A lead screw points forward into a hollow rod that slides over it. Its free tip needs a guide, or it would whip and rattle in the rod.

- Screw tip: steel journal Ø5. From its shoulder to the retaining clip is 4.1 mm.
- Rod: stainless steel, reamed bore 8.5 mm, closed at its front end.
- Motion: the screw turns at up to 3,025 rpm while the rod slides at up to 1,200 mm/s over 115 mm.
- Air trapped in the closed end of the rod must get past at that speed.
- Grease is applied once, at assembly; the temperature reaches 90 °C.
- Load: only the screw's own run-out, up to 0.1 mm.
- 1,000 a year.

Two steel parts slide and turn against each other here under almost no load. A plain bush of acetal, in a PTFE-filled bearing grade, suits that. It is turned from bar in one chucking, so bore and outside are concentric.

The outside is 8.4 mm and the bore 5.05 mm, which gives 0.1 mm of play in the rod and 0.05 mm on the journal. At 4 mm long it has 0.1 mm of end play under the clip. Its outer edges are chamfered 0.3 mm.

A milled flat, 3.8 mm from the axis, lets the air by. Between the flat and the rod's bore about 1.15 mm² is open; the running gap, 0.05 mm a side and greased, passes almost nothing. The rod's 57 mm² bore at 1.2 m/s then drives air through at about 57 × 1.2 / 1.15 = 60 m/s. With air of 1.2 kg/m³ and losses of twice the dynamic pressure, that takes 2 × ½ × 1.2 × 60² = 4,300 Pa, which pushes on the rod with only about 0.25 N. Beside the flat 1.3 mm of wall remains.

The model, in build123d:

```python
"""Tip bush."""

from build123d import *

EDGE = 0.3  # broken edges
TIP_D = 5
TIP_BUSH_L = 4
ROD_BORE = 8.5  # reamed: the screw's tip bush runs in it
TIP_BUSH_D, TIP_BUSH_BORE = ROD_BORE - 0.1, TIP_D + 0.05
TIP_BUSH_FLAT = 3.8  # from the axis: it lets the air of the rod's blind bore by
UP = (Align.CENTER, Align.CENTER, Align.MIN)

with BuildPart() as bush:
    Cylinder(TIP_BUSH_D / 2, TIP_BUSH_L, align=UP)
    chamfer(bush.edges().filter_by(GeomType.CIRCLE), EDGE)
    Hole(TIP_BUSH_BORE / 2)
    split(bisect_by=Plane.YZ.offset(-TIP_BUSH_FLAT), keep=Keep.TOP)

result = bush.part
```
